- Joins a brushless motor to a small high-pressure pump, shaft to shaft, inside a dry housing.
- It stands on an aluminium rack. Datum: the rack's top, midway between the two machines. The shaft line runs 48 mm above it.
- Motor and pump have the same flange: 80 mm square and 8 mm thick, a 22 mm pilot 3 mm long, and M4 screws at ±35 mm both ways. The flange faces stand 60 mm apart.
- A jaw coupling between them, 30 mm across and 28 mm long, has set screws that are tightened last.
- M4 screws come up through the rack on the shaft line, 15 mm to each side of the datum.
- Torque 2.2 N m, peak 3. The motor weighs 2.2 kg; the pump with its valves also 2.2 kg, on the other side.
- The motor's heat leaves through the rack.
- Housing bore 192 mm, its axis 42 mm above the rack.
- 20 a year.

Two parallel faces 60 mm apart, a foot and an open middle: that is a slice of rectangular tube. I saw 88 mm off a 60 × 100 mm section with 4 mm wall. The walls come parallel from the mill, nothing is welded or bent, and both open sides let a key reach the coupling, which has 52 mm between the walls.

Both 22 mm pilot bores are reamed on one jig, so the shafts line up and the coupling takes only what is left. The M4 holes are tapped through the 4 mm wall, nearly six turns, which suits these loads.

Motor and pump twist the tube against each other, so their torque closes inside it and doesn't reach the foot. Both foot screws lie on the shaft line, and the 88 mm width keeps the machines from rocking sideways. The machines hang out on opposite sides and nearly balance. Aluminium 6061 also carries the motor's heat down to the rack. The top corners lie 73 mm from the bore's axis, well inside its 96 mm.

The part in FreeCAD (millimetres):

```python
"""Pump bracket."""

import FreeCAD as App
import Part
from FreeCAD import Vector

PUMP_BRACKET = (60, 88, 100, 4)
PUMP_AXIS = 48
PUMP_BOLT = 35
PUMP_PILOT = 22


def drill(part, holes):
    """Cuts the through holes in the part."""
    cutters = []
    for at, along, d, depth in holes:
        at, along = Vector(*at), Vector(*along)
        cutters.append(Part.makeCylinder(d / 2, depth + 2, at - along, along))
    return part.cut(cutters)


def feet(unit, z):
    """The two foot holes, each 12 mm in from an end of a length that is centred on x; unit is (x, y, length)."""
    x, y, long = unit
    return [(x + s * (long / 2 - 12), y, z) for s in (1, -1)]


def pump_bracket_holes():
    long, _, _, t = PUMP_BRACKET
    faces = []
    for s in (1, -1):
        faces.append(((s * long / 2, 0, PUMP_AXIS), (-s, 0, 0), PUMP_PILOT, t))
        for u in (1, -1):
            for v in (1, -1):
                faces.append(((s * long / 2, u * PUMP_BOLT, PUMP_AXIS + v * PUMP_BOLT), (-s, 0, 0), 4, t))
    return faces + [(at, (0, 0, 1), 4, t) for at in feet((0, 0, long - 6), 0)]


def make_pump_bracket():
    """A length of rectangular tube, with the motor on one wall and the pump on the other."""
    long, wide, high, t = PUMP_BRACKET
    outer = Part.makeBox(long, wide, high, Vector(-long / 2, -wide / 2, 0))
    inner = Part.makeBox(long - 2 * t, wide + 2, high - 2 * t, Vector(-long / 2 + t, -wide / 2 - 1, t))
    return drill(outer.cut(inner), pump_bracket_holes())


result = make_pump_bracket()
Part.show(result)
```
